Background: last intermediate gear of a toy-sized gearmotor, just before the output gear. It turns freely on a fixed 2 mm steel pin. Z is measured along the pin from the gearbox seam toward the wheel.

What it has to meet:
- It is driven by an acetal pinion: 10 teeth, module 0.75, profile shift +0.35, Z 0.6 to 4.9, axis 11.25 mm from the pin.
- It drives an acetal gear on that same axis: 20 teeth, module 0.75, profile shift -0.35, Z 5.1 to 7.8.
- Another gear on the pin ends at Z 1.
- The case holds the pin's upper end in a boss 4 mm across, which reaches down to Z 7. The case floor around the boss is at Z 8.2.
- A 19 mm wheel on the other axis fills Z -1.3 to 0.6.
- The motor's pinion lies crosswise under this gear, 4.5 to 9.8 mm from the pin on the side away from the other axis. It is 5.8 mm across with its axis at Z 0, so it reaches up to Z 2.9.
- With the car's wheel held, 10 N comes in and 16 N goes out at the teeth.
- 80,000 a year, greased.

Acetal gears on both sides make nylon the choice here, injection moulded in one piece. Two steps of 2:1 share the same centre distance, so the gear has a wheel of 20 teeth and a pinion of 10, both in module 0.75.

The height is tight, as the wheel must pass over the motor's pinion, with 0.4 mm between them. The wheel gets 1.6 mm, from Z 3.3 to 4.9, and the pinion the rest up to Z 7.8, because it carries the larger force. With the full load on one tooth's tip, the wheel sees 6 x 10 x 1.05 / (1.6 x 1.09²) = 33 MPa and the pinion about 30 MPa. Moist nylon has no great reserve there, so a test with the wheel held must confirm it.

The case's boss would run into a pinion of that length. A recess in the pinion's end, 4.4 mm wide and 1 mm deep, lets the boss in with 0.2 mm of end play and leaves 0.8 mm of wall under the teeth. Below the wheel, a 6 mm hub with a raised thrust ring keeps 0.2 mm from the gear beneath.

CAD program (CadQuery, mm):

```python
"""Third gear."""

import math
import cadquery as cq

CASE_DRAFT = 1.5
JOURNAL_Z = 8
PIN_D = 2
PIN_BOSS = 4
RUN = 0.2
GEAR_RUN = 0.12  # a gear's bore on its steel pin or core
END_PLAY, LEAD_IN = 0.2, 0.3  # at each thrust face; chamfer
PRESSURE_ANGLE = 20
THINNING = 0.05
ROOT_ROUND = 0.35  # in modules


class Gear:
    def __init__(self, teeth, module, shift, tip, root, foot):  # profile shift, tip and root radius, a tooth's width at the root
        self.teeth, self.module, self.shift = teeth, module, shift
        self.tip, self.root, self.foot = tip, root, foot


SLOW_PINION, SLOW_WHEEL = Gear(10, 0.75, 0.35, 4.7, 3, 1.3), Gear(20, 0.75, -0.35, 8.1, 6.4, 1.4)
HUB_D, THRUST_D, GATE_SINK = 6, 3.8, 0.4  # each hub runs on a raised ring; the gate's stub lies in the recess round it
CROWN_Z = (-7.4, -4.6, -3.4, 1)  # the gear beneath on the same pin, which ends at the last of these heights
SECOND_Z = (-3.3, -1.3, 0.6, 4.9)
THIRD_Z = (CROWN_Z[3] + END_PLAY, 3.3, SECOND_Z[3], JOURNAL_Z - END_PLAY)
THIRD_RECESS = 1  # for the boss of the pin's outer seat


def slope(degrees):
    return math.tan(math.radians(degrees))


def ring(*points):
    """A body turned about Z from (radius, height) corners."""
    return cq.Workplane("XZ").polyline(list(points)).close().revolve(360, (0, 0, 0), (0, 1, 0))


def drafted(d, z0, z1, angle):
    """A round boss or core pin: d across at z0, narrowing toward z1."""
    return ring((0, z0), (d / 2, z0), (d / 2 - abs(z1 - z0) * slope(angle), z1), (0, z1))


def bore(d, z0, z1):
    """A straight bore from z0 to z1, with a lead-in at its mouth."""
    return ring((0, z0), ((d + LEAD_IN) / 2, z0), (d / 2, z0 + math.copysign(LEAD_IN, z1 - z0)), (d / 2, z1), (0, z1))


def base_radius(gear):
    return gear.module * gear.teeth / 2 * math.cos(math.radians(PRESSURE_ANGLE))


def half_tooth(gear, r):
    """Half the angle that an involute tooth fills at radius r."""
    alpha, beta = math.radians(PRESSURE_ANGLE), math.acos(base_radius(gear) / r)
    thickness = gear.module * (math.pi / 2 + 2 * gear.shift * math.tan(alpha)) - THINNING
    return thickness / (gear.module * gear.teeth) + math.tan(alpha) - alpha - math.tan(beta) + beta


def spur_gear(gear, z0, z1):
    """A spur gear with one tooth on +X: involute from the base circle out, straight below it, and rounded into the root."""
    base, foot, pitch = base_radius(gear), gear.foot / (2 * gear.root), 2 * math.pi / gear.teeth
    middle = (base + gear.tip) / 2

    def at(r, angle):
        return r * math.cos(angle), r * math.sin(angle)

    def flank(r, way, turn):
        return at(r, turn + way * half_tooth(gear, r))

    outline = cq.Workplane("XY", origin=(0, 0, z0)).moveTo(*flank(base, -1, 0))
    for k in range(gear.teeth):
        turn = k * pitch
        outline = (
            outline.threePointArc(flank(middle, -1, turn), flank(gear.tip, -1, turn))
            .lineTo(*flank(gear.tip, 1, turn))
            .threePointArc(flank(middle, 1, turn), flank(base, 1, turn))
            .lineTo(*at(gear.root, turn + foot))
            .lineTo(*at(gear.root, turn + pitch - foot))
            .lineTo(*flank(base, -1, turn + pitch))
        )
    return (
        outline.close()
        .extrude(z1 - z0)
        .edges("|Z")
        .filter(lambda e: math.hypot(e.Center().x, e.Center().y) < gear.root + 0.01)
        .fillet(ROOT_ROUND * gear.module)
    )


def gear_hub(back, end):
    """The hub under a wheel, with its thrust ring."""
    return drafted(HUB_D, back, end + GATE_SINK, CASE_DRAFT).union(drafted(THRUST_D, end + GATE_SINK, end, CASE_DRAFT))


def compound_gear(heights, wheel, pinion):
    hub, back, face, top = heights
    return (
        spur_gear(wheel, back, face)
        .union(spur_gear(pinion, face, top))
        .union(gear_hub(back, hub))
        .cut(bore(PIN_D + GEAR_RUN, hub, top))
    )


top, blank = THIRD_Z[3], compound_gear(THIRD_Z, SLOW_WHEEL, SLOW_PINION)

result = blank.cut(drafted(PIN_BOSS + 2 * RUN, top, top - THIRD_RECESS, CASE_DRAFT))
```
